Inside a robot's base, a loop of wires in a greased braid rolls round a column as the arm turns 340°. The base's wall is rough cast iron; this part gives the wires something smooth to roll on. Heights from the trough's floor.
- Wall: six ribs whose inner edges lie on a 78.2 mm radius; above 133 mm, a plain throat of 78 mm radius. The base ends at 161 mm.
- The wires need the space inside a 76 mm radius.
- Behind, wires enter through a window 96 mm wide, and cross below 90 mm.
- On the left, at 90° from forward, a grease gun passes through an M10 hole at 130.5 mm.
- It goes in from above.
- 450 a year.

The braid, and then the fine wires in it, would chafe on cast iron, and machining a deep trough smooth is slow. A separate sleeve is simpler: 1 mm PET sheet, smooth and not harmed by grease, and thin enough to leave the wires a 77 mm radius.

It is laser-cut flat, 489 × 158 mm, and bent hot over a drum so that it keeps its round shape and does not spring into the wires. The ribs and throat hold it from outside, and glue keeps it from turning. Trimmed to its base, it wraps 359°, so the ends meet with a gap of little more than 1 mm, placed 10° clear of the rear opening.

A sheet cut to its final length, about 486 mm, fits only a throat that is cast true to size. A rough casting can easily be 1 mm out in diameter, which is 3.1 mm in girth: in a small throat the ends of such a sheet jam and the sleeve does not go in, and in a large one the gap grows to 4.5 mm. So the sheet is 3 mm longer, at the end away from the rear opening, and that end is trimmed to each base, to leave the gap of 1 mm. About 3 mm comes off for a true throat, 6 mm for a small one and nothing for a large one. The model below shows the sleeve trimmed for a true throat.

The rear opening spans 80° and rises 101 mm, a little wider than the window and higher than the wires. Above it the band stays whole, which keeps the sleeve round. A second opening, about 14 mm square, lets the grease gun through.

The part in CadQuery (millimetres):

```python
"""Trough liner. The harness rolls on this greased sleeve, which the base's throat and ribs hold round.

z = 0 is the base's underside, 10 mm below the trough's floor. Seen from above, +X points to the seam, which lies
230 degrees anticlockwise from forward; the openings' angles run clockwise from the seam.
The sleeve is drawn as trimmed for a true throat: cut the flat sheet 489 mm long, with the extra 3 mm at the LINER_WRAP end.
"""

import cadquery as cq

CYCLOID_LENGTH = 61
THROAT_R = 78
BASE_FLOOR = 10
DECK = 75
LINER_THICK, LINER_Z, LINER_SEAM, LINER_WRAP = 1, (BASE_FLOOR, 168), 230, 359
TURN_FLANGE_THICK = 9
HUB_Z = DECK + CYCLOID_LENGTH + TURN_FLANGE_THICK
ACCESS_AT = (0, HUB_Z - TURN_FLANGE_THICK / 2)
LINER_OPENINGS = [((LINER_SEAM - angle - half, LINER_SEAM - angle + half), heights)
    for angle, half, heights in ((180, 40, (BASE_FLOOR, 111)), (90, 5, (ACCESS_AT[1] - 7, ACCESS_AT[1] + 7)))]


def sector(angles, heights):
    """A piece of the sleeve's wall, between two angles clockwise from the seam and two heights."""
    (start, end), (low, high) = angles, heights
    return (
        cq.Workplane("XZ")
        .moveTo(THROAT_R - LINER_THICK, low)
        .rect(LINER_THICK, high - low, centered=False)
        .revolve(end - start, (0, 0, 0), (0, 1, 0))
        .rotate((0, 0, 0), (0, 0, 1), -end)
    )


liner = sector((0, LINER_WRAP), LINER_Z)
for angles, heights in LINER_OPENINGS:
    liner = liner.cut(sector(angles, heights))

result = liner
```
